Front plate of a circuit breaker's spring drive; a rear plate faces it. Positions are x/z in mm from the main shaft.

Bearings: 85 x 19 at 0/0 and 160/0, 62 x 16 at 160/-153.
Bushes: 39 at -86/-46, 18 at -236.4/-36 and 42/90.
Stop rod: 18, 12 deep, -109.5/-148.7.
Top plate, z 221 to 246: M10 at x -293.9, -123.9, 76.1, 256.1; dowels 10 at -208.9, 166.1.
Spring decks, z -200: M10 at x -203.9, -13.9, 36.1, 261.1.
Lever stop: M12, -51.3/60.9.
Interlock, spring seats: M8, -52/33, -2.2/56.2, -206.4/-76, 72/130.
Guard: M6, x -228.9 and 258.1, z -150 and 100.
Coils, lamp: M5, -218.4/28, -164.4/28, -254.4/-100, -308.4/-100, -30/154, 24/154, -283.9/175, -173.9/175.
Cables: M5, -253.9/218, -93.9/218, 46.1/218; left edge, z -150, 20, 135.
Switches: M4, 120.5/108.8, 139.8/114; M3, 51.8/144.6, 62.1/166.8.
Push rods: 8, -247.6/-6, 72/78.8.

Closing spring's load at 160/0: 25.2 x 215/159 = 34 kN downward. 300 yearly.

Nearly everything here is a hole that must line up with another, so I mill the plate from 6061-T6 and bore all its seats in one setting. The blank, 590 x 446 x 25 mm, weighs 18 kg; in steel it would be 52.

- **Thickness:** 25 mm takes the 19 mm bearings and leaves a 6 mm lip that stops their outer rings. It also leaves room for M10 threads in the lower edge.
- **Bearing seats:** the closing spring's load presses with 34 000/(85 x 19) = 21 MPa, which aluminium bears well.
- **Dowels:** the left one has a reamed hole, the right one a slot of 14 x 10 that points at it. Together they fix the plate's height, side and angle, and a small error in their spacing can't jam them.
- **Lower edge:** straight at -200. The closing spring pushes its deck up against it and pulls the camshaft down, so much of that force closes within the plate.

There is also a window of 150 x 100 mm.

CAD program (build123d, mm):

```python
"""Front plate. Milled and bored; it carries the coils, two switches and the lamp.

It is drawn lying flat, with its origin on the main shaft: y here is the brief's z, and z runs forward from the inner face.
"""

import math
from typing import NamedTuple
from build123d import *

def polar(radius, angle, about=(0, 0)):
    return (about[0] + radius * math.cos(math.radians(angle)), about[1] + radius * math.sin(math.radians(angle)))


def heading(start, end):
    return math.degrees(math.atan2(end[1] - start[1], end[0] - start[0]))


def swung(point, angle, about=(0, 0)):
    return polar(math.dist(about, point), heading(about, point) + angle, about)


def shifted(point, by):
    return (point[0] + by[0], point[1] + by[1])


def around(at, spots):
    return [shifted(at, spot) for spot in spots]


def grid(xs, ys):
    return [(x, y) for x in xs for y in ys]


BEAM_Z = 1350
SWING = 60
END_TRAVEL = 2
INNER_CRANK = 120
DRIVE_CRANK = 125
SHAFT_X, SHAFT_Z = INNER_CRANK * math.cos(math.radians(SWING / 2)), 1495
DRIVE_ANGLE = 160
LINK_ROD_START = 71
DRIVE_ROD = 253
ROOF_T = 2
PACKER_T = 2
ROOF_Z = BEAM_Z - PACKER_T
CEILING = ROOF_Z - ROOF_T
DRIVE_Z, SHAFT_SPACING, PLATE_T, TOP_PLATE_T = SHAFT_Z - DRIVE_ROD - 2 * LINK_ROD_START, 160, 25, 25
MAIN_AT, CAM_AT = (SHAFT_X, DRIVE_Z), (SHAFT_X + SHAFT_SPACING, DRIVE_Z)
PLATE_LEFT = -210
PLATE_RIGHT = 380
DECK_TOP = 900
TOP_SCREWS = grid((-190, -20, 180, 360), (CEILING - TOP_PLATE_T / 2,))
TOP_DOWELS = grid((-105, 270), (CEILING - TOP_PLATE_T / 2,))
TOP_DOWEL_D = 10
(DOWEL_HOLE_AT, DOWEL_SLOT_AT), DOWEL_SLOT = TOP_DOWELS, 14  # in each side plate one dowel has a reamed hole, the other a slot that points at it
DECK_SCREW_XS = (-100, 90, 140, 365)
PAST_CENTRE = 6
CATCH_RADIUS = 90
PROP_LENGTH = 118
PROP_AT = shifted(CAM_AT, (-PROP_LENGTH, CATCH_RADIUS))
HOOK_PIVOT = (-86, -46)
HOOK_SWING = 9
HOOK_TAIL = 150
HOOK_TAIL_DEPTH = 28
HOOK_BELLY = 116
HOOK_AT = shifted(MAIN_AT, HOOK_PIVOT)
HOOK_BUSH_D = 39
STOP_ROD_D = 18
STOP_ROD_SEAT = 12
BUMPER_D = 50
HOOK_FLANK = ((-40, -HOOK_TAIL_DEPTH), (35, -HOOK_BELLY))
THROW_STOP = shifted(HOOK_FLANK[0], swung((80, -BUMPER_D / 2), heading(*HOOK_FLANK)))
STOP_ROD_AT = shifted(HOOK_AT, swung(THROW_STOP, -HOOK_SWING))
RELEASE_SHAFT_D = 20
RELEASE_JOURNAL = 16
HALF_SHAFT_AT = shifted(HOOK_AT, (-HOOK_TAIL - 0.4, RELEASE_SHAFT_D / 2))
RELEASE_ARM = 45
RELEASE_HALF = 6
RELEASE_SPRING_ARM = 30
GUARD_POSTS = grid((-125, 362), (950, 1200))
PUSH_ROD_D = 10
PUSH_ROD_PLAY = 0.2
PUSH_ARM = 30
PUSH_BESIDE = RELEASE_HALF + PUSH_ROD_D / 2 + PUSH_ROD_PLAY
PUSH_TIP_D = 8
PUSH_RODS = [shifted(HALF_SHAFT_AT, (-PUSH_BESIDE, PUSH_ARM)), shifted(PROP_AT, (PUSH_ARM, -PUSH_BESIDE))]  # trip, close
INTERLOCK_AT = shifted(MAIN_AT, (-52, 33))
INTERLOCK_GUIDE = polar(55, 25)
INTERLOCK_SCREWS = around(INTERLOCK_AT, [(0, 0), INTERLOCK_GUIDE])
COIL_LENGTH = 88
COIL_NOSE = 14
COIL_HOLES = grid((-27, 27), (COIL_NOSE + COIL_LENGTH / 2,))
COILS = [(shifted(HALF_SHAFT_AT, (RELEASE_ARM, RELEASE_HALF)), 0), (shifted(HALF_SHAFT_AT, (-RELEASE_ARM, -RELEASE_HALF)), 180), (shifted(PROP_AT, (-RELEASE_ARM, RELEASE_HALF)), 0)]  # trip 1, trip 2, close
COIL_SCREWS = [shifted(tip, swung(hole, angle)) for tip, angle in COILS for hole in COIL_HOLES]
RETURN_LENGTH = 28
RETURN_POCKET = 2
SEAT_SIZE = 20
SEAT_REACH = RETURN_LENGTH - RETURN_POCKET + SEAT_SIZE / 2
RETURN_SPRINGS = [(shifted(at, (RELEASE_SPRING_ARM, way * (RELEASE_HALF - RETURN_POCKET))), way * 90) for at, way in ((HALF_SHAFT_AT, -1), (PROP_AT, 1))]
SPRING_CRANK = 70
SPRING_CRANK_HEAD = 30
CHARGED_ANGLE = 90 + PAST_CENTRE
LIMIT_FREE = 21
LIMIT_PRESSED = 4
LIMIT_HOLES = grid((-10, 10), (0,))
LIMIT_LAG, LIMIT_PLUNGER_D = 9, 8  # the switch stands so many degrees beyond the latched crank, which works it only once it is past dead centre
LIMIT_ANGLE, (HEAD_ALONG, HEAD_BESIDE) = CHARGED_ANGLE + LIMIT_LAG, polar(SPRING_CRANK, LIMIT_LAG)
LIMIT_AT = polar(HEAD_ALONG + math.sqrt(SPRING_CRANK_HEAD**2 - (HEAD_BESIDE - LIMIT_PLUNGER_D / 2) ** 2) + LIMIT_FREE - LIMIT_PRESSED, LIMIT_ANGLE, CAM_AT)
LIMIT_SCREWS = [shifted(LIMIT_AT, swung(hole, LIMIT_ANGLE + 90)) for hole in LIMIT_HOLES]
CHECK_HOLES = [(-11.1, 5.15), (11.1, -5.15)]
CHECK_PLUNGER = 6.3
CHECK_FREE = 10.75
CHECK_PRESSED = 1.8
CHECK_ARM = 72
CHECK_TAP = 8
CHECK_AT = shifted(PROP_AT, (RELEASE_HALF + CHECK_FREE - CHECK_PRESSED, CHECK_ARM - CHECK_PLUNGER))
CHECK_SCREWS = [shifted(CHECK_AT, swung(hole, 90)) for hole in CHECK_HOLES]
LAMP_AT, LAMP_HOLES = (-125, 1275), grid((-55, 55), (0,))
WHEEL_MODULE = 3
WHEEL_TEETH = 84
PINION_TEETH = 18
LAY_AT = shifted(CAM_AT, (0, -WHEEL_MODULE * (WHEEL_TEETH + PINION_TEETH) / 2))
LIFTER_D = 16
OUTPUT_HUB = 38
LEVER_EYE = 22
OUTPUT_FLANK = DRIVE_ANGLE - END_TRAVEL - math.degrees(math.acos((OUTPUT_HUB - LEVER_EYE) / DRIVE_CRANK))
END_STUD_AT = shifted(MAIN_AT, swung((OUTPUT_HUB + LIFTER_D / 2, 65), OUTPUT_FLANK))
SADDLE_TAP = 10
FRONT_SADDLES = grid((-150, 10, 150), (1318,))
PITCHES = {3: 0.5, 4: 0.7, 5: 0.8, 6: 1, 8: 1.25, 10: 1.5, 12: 1.75, 16: 2}  # ISO 261, coarse
CLEARANCE = {4: 4.5, 5: 5.5, 6: 6.6, 8: 9, 10: 11, 12: 13.5, 16: 17.5}  # ISO 273, medium
BEARINGS = {"NJ206": (30, 62, 16), "NJ209": (45, 85, 19), "NCF3008": (40, 68, 21)}
SEAT_GRIP = 0.02
UP = (Align.CENTER, Align.CENTER, Align.MIN)
MIDDLE = ((0, 0),)


def outline(*corners, on=Plane.XY):
    """A closed sketch through corners (x, y), or (x, y, radius) where one is rounded."""
    spots, turns = [Vector(c[0], c[1]) for c in corners], []
    for k, corner in enumerate(corners):
        here = spots[k]
        if len(corner) == 2:
            turns.append([here])
            continue
        back, ahead = (spots[k - 1] - here).normalized(), (spots[(k + 1) % len(spots)] - here).normalized()
        half, radius = math.acos(back.dot(ahead)) / 2, corner[2]
        reach = radius / math.tan(half)
        turns.append([here + back * reach, here + (back + ahead).normalized() * (radius / math.sin(half) - radius), here + ahead * reach])
    return joined(turns, on)


def joined(turns, on=Plane.XY):
    """A closed sketch of points and three-point arcs, with straight lines between them."""
    with BuildSketch(on) as sketch:
        with BuildLine():
            for k, turn in enumerate(turns):
                if (Vector(turns[k - 1][-1]) - Vector(turn[0])).length > 1e-6:
                    Line(turns[k - 1][-1], turn[0])
                if len(turn) == 3:
                    ThreePointArc(*turn)
        make_face()
    return sketch.sketch


def pane(width, height, corner=0, at=(0, 0), on=Plane.XY):
    with BuildSketch(on) as sketch:
        with Locations(at):
            RectangleRounded(width, height, corner) if corner else Rectangle(width, height)
    return sketch.sketch


def long_hole(length, width, at=(0, 0), on=Plane.XY):
    with BuildSketch(on) as sketch:
        with Locations(at):
            SlotOverall(length, width)
    return sketch.sketch


def boss(diameter, start, end, at=MIDDLE, on=Plane.XY, mode=Mode.ADD):
    """Rounds on the piece that is being built, from start to end along the normal of a plane."""
    with Locations(*[on.location * Pos(x, y, min(start, end)) for x, y in at]):
        Cylinder(diameter / 2, abs(end - start), align=UP, mode=mode)


def bore(diameter, start, end, at=MIDDLE, on=Plane.XY):
    boss(diameter, start, end, at, on, Mode.SUBTRACT)


def core_hole(size, pitch=None):
    return math.ceil(round(10 * (size - (pitch or PITCHES[size])), 3)) / 10


def tapped(size, face, end, at=MIDDLE, on=Plane.XY, pitch=None, pointed=False):
    """Blind threads from a face to their end; the core holes go three pitches further, and may show the drill's point."""
    core, way = core_hole(size, pitch), math.copysign(1, end - face)
    bottom = end + way * 3 * (pitch or PITCHES[size])
    bore(size, face, end, at, on)
    bore(core, face, bottom, at, on)
    if pointed:
        with Locations(*[on.location * Location((x, y, bottom), (90 - 90 * way, 0, 0)) for x, y in at]):
            Cone(core / 2, 0, core / 2 * math.tan(math.radians(20)), align=UP, mode=Mode.SUBTRACT)


ON_PLATE = Plane.XY.shift_origin((-MAIN_AT[0], -MAIN_AT[1], 0))  # the side plates have their origin on the main shaft
PLATE_BEARINGS = ((MAIN_AT, "NJ209"), (CAM_AT, "NJ209"), (LAY_AT, "NJ206"))
RELEASE_SEATS = [polar(SEAT_REACH, angle, foot) for foot, angle in RETURN_SPRINGS]
PLATE_FITS = ((HOOK_BUSH_D, [HOOK_AT]), (RELEASE_JOURNAL + 2, [HALF_SHAFT_AT, PROP_AT]), (TOP_DOWEL_D, [DOWEL_HOLE_AT]))
BEARING_LIP = 5
EDGE_TAP = 23
LIMIT_TAP = 12


class SidePlate(NamedTuple):
    """The level of its inner face, its outline and window, its own plain and tapped through holes by size, and the heights of the saddles on its left edge."""

    inner: float
    corners: list
    window: tuple
    holes: dict
    threads: dict
    saddles: tuple


FRONT_PLATE = SidePlate(
    0,
    [(PLATE_LEFT, DECK_TOP, 40), (PLATE_RIGHT, DECK_TOP), (PLATE_RIGHT, CEILING), (PLATE_LEFT, CEILING)],
    (150, 100, 25, shifted(MAIN_AT, (30, -115))),  # shows the roller and the trip latch
    {CLEARANCE[10]: TOP_SCREWS, PUSH_TIP_D + PUSH_ROD_PLAY: PUSH_RODS},
    {5: COIL_SCREWS + around(LAMP_AT, LAMP_HOLES) + FRONT_SADDLES, 6: GUARD_POSTS, 8: RELEASE_SEATS + INTERLOCK_SCREWS, 12: [END_STUD_AT]},
    (950, 1120, 1235),
)


def side_plate(sizes):
    """Both plates have their bearings, bushes, stop rod and dowels in line."""
    face, way = sizes.inner, -1 if sizes.inner else 1
    with BuildPart() as plate:
        extrude(outline(*sizes.corners, on=ON_PLATE), PLATE_T)
        extrude(pane(*sizes.window, ON_PLATE), PLATE_T, mode=Mode.SUBTRACT)
        for at, number in PLATE_BEARINGS:
            _, outside, width = BEARINGS[number]
            bore(outside - SEAT_GRIP, face, face + way * width, [at], ON_PLATE)
            bore(outside - 2 * BEARING_LIP, 0, PLATE_T, [at], ON_PLATE)
        bore(STOP_ROD_D, face, face + way * STOP_ROD_SEAT, [STOP_ROD_AT], ON_PLATE)
        extrude(long_hole(DOWEL_SLOT, TOP_DOWEL_D, DOWEL_SLOT_AT, ON_PLATE), PLATE_T, mode=Mode.SUBTRACT)
        for diameter, spots in (*PLATE_FITS, *sizes.holes.items(), *sizes.threads.items()):
            bore(diameter, 0, PLATE_T, spots, ON_PLATE)
        tapped(5, PLATE_LEFT - SHAFT_X, PLATE_LEFT - SHAFT_X + SADDLE_TAP, [(z - DRIVE_Z, PLATE_T / 2) for z in sizes.saddles], Plane.YZ)
    return plate.part


edge = DRIVE_Z - DECK_TOP
with BuildPart() as plate:
    add(side_plate(FRONT_PLATE))
    tapped(4, PLATE_T, PLATE_T - LIMIT_TAP, LIMIT_SCREWS, ON_PLATE)
    tapped(3, PLATE_T, PLATE_T - CHECK_TAP, CHECK_SCREWS, ON_PLATE)
    tapped(10, edge, edge - EDGE_TAP, [(x - SHAFT_X, PLATE_T / 2) for x in DECK_SCREW_XS], Plane.XZ)

result = plate.part
```
